Job: the lower anchor of a gas spring that tips a mortar tray. Two per machine, 600 a year.

The lug belongs on the rear face of a cross rail, a steel tube 25.4 mm square with 3 mm corner radii. Measured from that face and the rail's mid-height, the spring's pivot is 17.3 mm back and 2 mm up. The spring's eye is 19.4 mm wide and turns on a shoulder screw, 8 × 20, with an M6 thread 11 mm long. The screw comes from the machine's middle and seats on the lug's inner face. A side plate stands 17 mm outboard of that face, so there is no room for a spanner behind.

The spring pushes with 300 N, down and toward the rail, at 65° to 74° from level as the tray moves. Mortar may drip on it.

With no access behind, the shoulder screw has to thread into the lug itself, and that sets the thickness. Plate of 9.53 mm gives the M6 about one and a half diameters of thread. The screw's end stands out 1.5 mm and stays well clear of the side plate.

Strength then comes free. At the rail the lug is 18 mm high: 288 N × 17.3 mm = 5.0 N m, about 10 MPa in bending. The spring's offset to one side adds a twist of similar size.

S235 is laser cut and welded to the rail. The outer end is 22 mm high with 6 mm corners. Toward the rail the top edge slopes down by 4 mm. At full height it would stand above the tube; lowered, both edges land on the flat of its face.

The model, in FreeCAD:

```python
"""Gas spring lug. The origin is on the spring's pivot, midway through the plate; Y runs back from the rail and Z up."""

import FreeCAD as App
import Part
from FreeCAD import Vector

T95 = 9.53
INCH = 25.4
MID_RAIL = 82
GAS_LOW = (112, 232)


def make_gas_spring_lug():
    root = MID_RAIL + INCH / 2 - GAS_LOW[0]
    points = [(root, -11), (11, -11), (11, 11), (-8, 11), (root, 7)]
    corners = [Vector(-T95 / 2, y, z) for y, z in points]
    profile = Part.Face(Part.makePolygon(corners + corners[:1]))
    lug = profile.extrude(Vector(T95, 0, 0))

    # the two corners at the back, along X
    back = [
        e for e in lug.Edges
        if abs(e.CenterOfMass.y - 11) < 0.01 and abs(abs(e.CenterOfMass.z) - 11) < 0.01
    ]
    lug = lug.makeFillet(6, back)

    hole = Part.makeCylinder(6 / 2, T95 + 2, Vector(-T95 / 2 - 1, 0, 0), Vector(1, 0, 0))
    return lug.cut(hole)


result = make_gas_spring_lug()
Part.show(result)
```
